This plate closes the top of a six-armed drone's hub and helps to hold the arms out. Positions are from the hub's centre; x points along one arm, and the arms are 60° apart.

- Each arm's bracket has four M3 threads under the plate: 141 mm out, 18.5 mm either side of the arm's line, and 162 mm out, 10 mm either side.
- Full thrust puts 1.1 kN into the plate at each bracket, along the arm.
- M3 pillars stand at (±72, ±48) and (±41, ±139).
- Six side panels, midway between arms, each have two upright tabs, 14 × 2 mm, 150 mm out and 25 mm either side of the panel's middle.
- A hexagonal circuit board, 124 mm across flats with its flats facing the arms, must lift out through the plate.
- A cable passes at (-122, 0) in a grommet for a 14 mm hole.
- Folding arms sweep the space beyond 168 mm on each arm's line.
- 150 a year, at low cost.

Everything here lies in one plane, so a flat sheet does the job: 2.5 mm phenolic laminate, drilled and routed. It costs far less than carbon laminate, though it is less stiff.

Four screws share each bracket's 1.1 kN. That is 275 N a screw, and 275 / (3 × 2.5) = 37 MPa on the edge of the hole.

The outline is a hexagon, 312 mm across flats. Its corners are cut off 167.6 mm out, just short of the arms' sweep. A hexagonal opening, 140 mm across flats, leaves 8 mm round the circuit board on every side, and its corners have a 10 mm radius.

The tab slots are 2.3 mm wide with round ends, as the cutter leaves them. Their straight part is 14 mm long, so the square tabs go in without filing. All 32 screw holes are 3.4 mm, which gives the brackets and pillars some room to line up.

The model, in CadQuery:

```python
"""Upper hub plate."""

import math
import cadquery as cq


def cos(degrees):
    return math.cos(math.radians(degrees))


def sin(degrees):
    return math.sin(math.radians(degrees))


def tan(degrees):
    return math.tan(math.radians(degrees))


def four(x, y):
    return [(x, y), (-x, y), (-x, -y), (x, -y)]


CLEAR = {2.2: 2.6, 2.5: 2.9, 3: 3.4, 4: 4.5, 5: 5.5}
SIDES = (1, -1)
ARMS = 6
PLATE_T = 2.5
HUB_APOTHEM = 156
PANEL_BACK = 149
PANEL_T = 2
PANEL_TAB_X, PANEL_TAB_W = 25, 14
INNER_STANDOFFS = four(72, 48)
SERVICE_APOTHEM = 70  # the power board comes out through this opening in the upper plate
MAST_HOLE, SMALL_HOLE_D = (-122, 0), 14  # the plug goes through before the split grommet
CANOPY_SCREWS = four(41, 139)
WALL_R = 168
WING_SCREWS = [(141, 18.5), (141, -18.5)]
WALL_SCREWS = [(162, 10), (162, -10)]


def round_hub(points):
    """The points of one arm, for all six."""
    angles = [360 * k / ARMS for k in range(ARMS)]
    return [(x * cos(a) - y * sin(a), x * sin(a) + y * cos(a)) for a in angles for x, y in points]


def hub_blank():
    """A hexagon with its corners cut off behind the arms' heels."""
    nose = WALL_R - 0.4
    half = (HUB_APOTHEM / cos(30) - nose) * tan(60)
    return (
        cq.Workplane("XY")
        .polyline(round_hub([(nose, -half), (nose, half)]))
        .close()
        .extrude(PLATE_T)
        .edges("|Z")
        .fillet(3)
    )


def make_upper_plate():
    screw_holes = (
        cq.Workplane("XY")
        .pushPoints(round_hub(WING_SCREWS + WALL_SCREWS) + INNER_STANDOFFS + CANOPY_SCREWS)
        .circle(CLEAR[3] / 2)
        .extrude(PLATE_T)
    )
    plate = hub_blank().cut(screw_holes)

    slot_h = PANEL_T + 0.3
    panel_slots = (
        cq.Workplane("XY")
        .pushPoints([(s * PANEL_TAB_X, PANEL_BACK + PANEL_T / 2) for s in SIDES])
        .slot2D(PANEL_TAB_W + slot_h, slot_h)
        .extrude(PLATE_T)
    )
    for k in range(ARMS):
        plate = plate.cut(panel_slots.rotate((0, 0, 0), (0, 0, 1), 360 * k / ARMS))

    service_opening = (
        cq.Workplane("XY")
        .polygon(ARMS, 2 * SERVICE_APOTHEM / cos(30))
        .extrude(PLATE_T)
        .edges("|Z")
        .fillet(10)
        .rotate((0, 0, 0), (0, 0, 1), 30)
    )
    mast_hole = cq.Workplane("XY").center(*MAST_HOLE).circle(SMALL_HOLE_D / 2).extrude(PLATE_T)
    return plate.cut(service_opening).cut(mast_hole)


result = make_upper_plate()
```
